A live clamp head sits at the front of a robot's welding torch, where a welder's hand may touch it. It needs a cover. Positions are forward from the head's rear face.

1. The head is 33 mm in diameter and 22 mm long.
2. Behind it lies an insulating collar of 31.2 mm diameter, from −2 to 0.
3. An insulated neck, 16 mm in diameter, leaves the head's front face in the centre. From 1 mm in front of the head it bends by 72°.
4. Two screws in the side of the head are loosened whenever the neck is changed. The cover must clear them while the neck is still in place, without tools.
5. The head gets warm at 250 A, and spatter flies.
6. Yearly quantity: 1,500.

The cover has to pass along a bent neck, which rules out a rigid cap in one piece. A soft boot can be drawn forward round the bend to bare the screws. Silicone insulates and stands the head's heat and stray spatter.

The bore is 32 mm, so the boot stretches by 3% over the 33 mm head and stays on without a fastener. Its length of 26 mm runs from the rear edge of the collar to 2 mm in front of the head, so that no live metal shows at either end. The side wall is 2.5 mm and the front wall 2 mm, with a 16 mm hole that fits the neck's insulation. The front edge is rounded.

It is compression moulded. The rear opening is as wide as the inside, so the boot strips off its core without an undercut.

CAD program (FreeCAD, mm):

```python
"""Neck boot. z points forward; the head's rear face, from which the brief measures, lies at z = 28."""

import FreeCAD as App
import Part
from FreeCAD import Vector

BODY_FRONT = 50
JAW_R = 16.5
JAW_BACK = 28
BOOT_WALL, BOOT_R, HANDLE_COLLAR = 2, 16, 2  # they insulate the clamp
NECK_D = 14
NECK_SLEEVE = 1

back, front, outer, hole = JAW_BACK - HANDLE_COLLAR, BODY_FRONT + BOOT_WALL, JAW_R + BOOT_WALL, NECK_D / 2 + NECK_SLEEVE

boot = Part.makeCylinder(outer, front - back, Vector(0, 0, back))
front_rim = [e for e in boot.Edges if e.CenterOfMass.z > front - 0.01]
boot = boot.makeFillet(BOOT_WALL, front_rim)
boot = boot.cut(Part.makeCylinder(BOOT_R, BODY_FRONT - back, Vector(0, 0, back)))
boot = boot.cut(Part.makeCylinder(hole, front - back + 1, Vector(0, 0, back)))

result = boot
Part.show(result)
```
